This cover closes the side of a robot's shoulder gear housing and carries one of the joint's two bearings. With the joint's axis as origin and z outward from the mid-plane, the housing's open face is at z = 23 mm; it spans x = -172 to 46 and y = -76 to -1, plus a 46 mm radius round the axis cut flat at y = 45. The bearing, 47 × 9 mm, sits at z = 10 to 19; a 30 mm hub with an O-ring at z = 21.8 passes out, and its flange turns at 26.5. A worm cradle, face at z = 22, has 2 mm spigots at y = -51.5: round 16 mm at x = 26, tenon 22 × 14 mm at x = -26. The housing has eight M3 threads round its rim and 4 mm dowels at (41, -45) and (-45, -3); an M8 × 1 gland enters at (-150, -17). Half of 250 N m passes through; outdoors, 60 a year.

The bearing and the worm's thrust both end in this cover, so their seats must lie true to each other. It is milled from 6061 plate, with both cut from the inside in one set-up.

The plate is 3 mm thick and ends at z = 26, 0.5 mm inside the turning flange. A boss of 53 mm reaches in to z = 10 and holds the bearing in a 46.98 mm bore with 3 mm of wall. Outside it a 30.1 mm bore is the track for the O-ring, with a shallow lead-in.

Two low pads take the cradle's spigots in seats 2.1 mm deep, which leave 1.8 mm of metal outside. Wheel and worm push the cover in opposite directions, so mainly a turning moment is left. The dowels stand 96 mm apart and take it with 125 / 0.096 = 1.3 kN each, before the eight screws help by friction. The dowel holes are blind, so they let no water in.

The part in CadQuery (millimetres):

```python
"""Shoulder cover."""

import math
import cadquery as cq

CLEAR = {2: 2.4, 3: 3.4, 4: 4.5, 5: 5.5, 6: 6.6, 8: 9}
EASY = 0.05
LEAD_IN = 0.5  # chamfer at the mouth of a seat
BOTH = (1, -1)


def polar(radius, angle, about=(0, 0)):
    return about[0] + radius * math.cos(math.radians(angle)), about[1] + radius * math.sin(math.radians(angle))


def seat_for(bearing):
    """The N7 bore for a bearing of (bore, outside, width); small ones have less play to spare."""
    return round(bearing[1] - (0.02 if bearing[1] > 25 else 0.01), 2)


WORM_MODULE = 3
WORM_TEETH = 24
WORM_PD = 21
WORM_Y = (WORM_MODULE * WORM_TEETH + WORM_PD) / 2
WHEEL_HUB = 20
JOINT_BEARING = (30, 47, 9)  # 6906
SEAT_FROM, SEAT_TO, SEAT_BOSS = WHEEL_HUB / 2, WHEEL_HUB / 2 + JOINT_BEARING[2], 53
LARGE_CRADLE = (44, 44)
CRADLE_SPIGOTS, SPIGOT_D, SPIGOT_H = [(s * 26, WORM_Y + 5) for s in BOTH], 16, 2
TENON_SLOT = (23, 14)
SEAT_WALL = 2
COVER_DOWEL = (4, 8)
DOWEL_SUNK = 6
SEAL_BORE = JOINT_BEARING[0] + 0.1
TURRET_PLATE_TOP = 171
FOOT_T = 6
SHOULDER_Z = 253
HOUSING_R, HOUSING_REAR, HOUSING_TOP, HOUSING_HALF, SIDE_COVER_T = 46, -172, -1, 26, 3
HOUSING_LOW = TURRET_PLATE_TOP + FOOT_T - SHOULDER_Z
HOUSING_SCREWS = [(-167.5, -5.5), (-167.5, -71.5), (-105, -4.5), (-105, -72.5), (41.5, -71.5), (42.3, -15), polar(42.3, 50), polar(42.3, 140)]
SIDE_GLAND = (-150, -17)
HOUSING_DOWELS = [(41, -45), (-45, -3)]
HOUSING_PLUGS = [(0, HOUSING_R - 1), (-148, HOUSING_TOP)]


def level(z):
    return cq.Workplane("XY").workplane(offset=z)


def spigots(points, z0, z1, less=(0, 0, 0)):
    """Tenons and round spigots in turn: the seats' outlines, less so much in length, width and diameter."""
    tenons = level(z0).pushPoints(points[::2]).slot2D(TENON_SLOT[0] - less[0], TENON_SLOT[1] - less[1]).extrude(z1 - z0)
    rounds = level(z0).pushPoints(points[1::2]).circle((SPIGOT_D - less[2]) / 2).extrude(z1 - z0)
    return tenons.union(rounds)


def bearing_bore():
    """The seat of a joint bearing, and the bore in which a hub's O-ring runs."""
    seat, shoulder, seal = seat_for(JOINT_BEARING) / 2, (JOINT_BEARING[1] - 6) / 2, SEAL_BORE / 2
    return (
        cq.Workplane("XZ")
        .polyline([
            (0, SEAT_FROM),
            (seat + LEAD_IN, SEAT_FROM),
            (seat, SEAT_FROM + LEAD_IN),
            (seat, SEAT_TO),
            (shoulder, SEAT_TO),
            (shoulder, SEAT_TO + 0.5),
            (seal, SEAT_TO + 0.5),
            (seal, HOUSING_HALF - 0.6 / math.tan(math.radians(30))),
            (seal + 0.6, HOUSING_HALF),
            (0, HOUSING_HALF),
        ])
        .close()
        .revolve(360, (0, 0), (0, 1))
    )


def housing_plate(z, thickness):
    flat_y = HOUSING_PLUGS[0][1]  # seat of the filler plug
    flat_x = math.sqrt(HOUSING_R**2 - flat_y**2)
    neck_x = -math.sqrt(HOUSING_R**2 - HOUSING_TOP**2)
    return (
        level(z)
        .moveTo(HOUSING_REAR, HOUSING_LOW)
        .lineTo(HOUSING_R, HOUSING_LOW)
        .lineTo(HOUSING_R, 0)
        .threePointArc(polar(HOUSING_R, 45), (flat_x, flat_y))
        .lineTo(-flat_x, flat_y)
        .threePointArc(polar(HOUSING_R, 135), (neck_x, HOUSING_TOP))
        .lineTo(HOUSING_REAR, HOUSING_TOP)
        .close()
        .extrude(thickness)
        .edges(cq.selectors.BoxSelector((neck_x - 1, HOUSING_TOP - 1, z), (neck_x + 1, HOUSING_TOP + 1, z + thickness)))
        .fillet(10.5)
        .edges("|Z and (<X or <Y)")
        .fillet(4)
    )


SHOULDER_SPIGOTS = [(-x, -y) for x, y in CRADLE_SPIGOTS]
COVER_FACE = HOUSING_HALF - SIDE_COVER_T

cover = housing_plate(COVER_FACE, SIDE_COVER_T)
cover = cover.union(level(SEAT_FROM).circle(SEAT_BOSS / 2).extrude(HOUSING_HALF - SEAT_FROM))
cover = cover.cut(bearing_bore())

# Pads inside the cover, which take the spigots of a cradle
cover = cover.union(spigots(SHOULDER_SPIGOTS, LARGE_CRADLE[1] / 2 + 0.1, COVER_FACE, [-2 * SEAT_WALL] * 3))
cover = cover.cut(spigots(SHOULDER_SPIGOTS, LARGE_CRADLE[1] / 2, LARGE_CRADLE[1] / 2 + SPIGOT_H + 0.2))

cover = cover.cut(level(COVER_FACE).pushPoints(HOUSING_SCREWS).circle(CLEAR[3] / 2).extrude(SIDE_COVER_T))
cover = cover.cut(level(COVER_FACE).pushPoints([SIDE_GLAND]).circle(8 / 2).extrude(SIDE_COVER_T))
cover = cover.cut(
    level(COVER_FACE)
    .pushPoints(HOUSING_DOWELS)
    .circle((COVER_DOWEL[0] + EASY) / 2)
    .extrude(COVER_DOWEL[1] - DOWEL_SUNK + 0.2)
)

result = cover
```
